A lifter's slide has a long member on its right side that links two lifting ramps, four rollers and the cross yoke that pulls them. 300 a year.

Datum: lifter centre, floor underside; slide at rest. It travels 120 mm towards −y.

- Room: x 154.8 to 165, z 10 to 41.2. Guides run on its top and, above z 31, on its inner side; nuts and screw heads pass below them.
- On the outer side: 8 mm roller studs at y −218, −77, 150, 291, z 19.5; ramps on 5 mm pins at y −193, −98, 175, 270 and M6 screws at y −128, −110, 240, 258, all z 17.5.
- Yoke, 20 mm thick, at y 190, reaching x 157, its end from z 13 to 40, with M5 threads at z 20 and 33.5.
- Yoke pull 575 N; a ramp brings 1.33 kN down between its rollers.
- A fixed hold-down begins at y 172 and must keep 25 mm of bar under it at full travel.

Everything on this side bolts to one straight face, so a flat bar of 10 × 30 mm does the job. It leaves 0.2 mm to the side guides and the hold-down, and 1 mm over the surface below.

With the load over a ramp screw between two rollers, the bar sees about 43 Nm. At the screw's hole that is 43,300 / 930 mm³ = 47 MPa, without counting the ramp's own stiffness. Aluminium carries it easily and keeps the slide light.

The yoke sits in a groove 20.1 mm wide and 2 mm deep. Behind the 0.5 mm chamfer its side takes the pull at 575 / (27 × 1.5) = 14 MPa, so the two screws only hold the joint closed.

At the rear the bar runs on to y = 322. At full travel its end stands at 202, with 30 mm still under the hold-down.

The bar is sawn to 550 mm, then drilled, reamed and grooved. All holes are set out from its top edge: extruded bar can be 0.3 mm over width, which is more than the gap to the hold-down, and the 1 mm below has room for it. Pin holes are 4.98 mm for a press fit.

The part in CadQuery (millimetres):

```python
"""Right slide bar. Its inner face lies on YZ. A groove across it takes the yoke's pull."""

import cadquery as cq

PITCH = {3: 0.5, 4: 0.7, 5: 0.8, 6: 1.0, 8: 1.25}
CLEAR = {3: 3.4, 4: 4.5, 5: 5.5, 6: 6.6, 8: 9.0}
SINK = {d: 2.24 * d for d in PITCH}
LEAD_IN = 0.5
FLOOR_T = 6
ROLLER_D = 19
ROLLER_STUD = 8
TRACK = (30, 670, 4)
ROLLER_Z = FLOOR_T + TRACK[2] + ROLLER_D / 2
FOLLOWER_Y = (-196, 172)
BAR_T = 10
BAR_Z = 11
BAR_H = 30
BAR_Y = (-228, 322)
RAMP_SCREW_Y, RAMP_DOWEL_Y, RAMP_HOLE_Z = (68, 86), (3, 98), 17.5
ROLLER_Y = [f + y for f in FOLLOWER_Y for y in (-22, 119)]
DOWEL_TIGHT = 4.98
YOKE_Y = 190
YOKE_T = 20
YOKE_LET_IN = 2
YOKE_SCREW_Z = (20, 33.5)
GROOVE_W = YOKE_T + 0.1

BAR_SCREW_Y = [f + y for f in FOLLOWER_Y for y in RAMP_SCREW_Y]
BAR_DOWEL_Y = [f + y for f in FOLLOWER_Y for y in RAMP_DOWEL_Y]

bar = cq.Workplane("XY", origin=(0, BAR_Y[0], BAR_Z)).box(
    BAR_T, BAR_Y[1] - BAR_Y[0], BAR_H, centered=False
)
groove = cq.Workplane("XY", origin=(0, YOKE_Y, BAR_Z)).box(
    YOKE_LET_IN, GROOVE_W, BAR_H, centered=(False, True, False)
)
bar = bar.cut(groove)
bar = bar.edges("|Z and <X").edges("not(<Y or >Y)").chamfer(LEAD_IN)

outer = cq.Plane(origin=(BAR_T, 0, 0), xDir=(0, 1, 0), normal=(1, 0, 0))
for ys, z, d in (
    (ROLLER_Y, ROLLER_Z, ROLLER_STUD),
    (BAR_DOWEL_Y, RAMP_HOLE_Z, DOWEL_TIGHT),
    (BAR_SCREW_Y, RAMP_HOLE_Z, CLEAR[6]),
):
    bar = (
        bar.copyWorkplane(cq.Workplane(outer))
        .pushPoints([(y, z) for y in ys])
        .cskHole(d, d + 2 * LEAD_IN, 90)
    )
bar = (
    bar.copyWorkplane(cq.Workplane(outer))
    .pushPoints([(YOKE_Y, z) for z in YOKE_SCREW_Z])
    .cskHole(CLEAR[5], SINK[5], 90)
)

result = bar
```
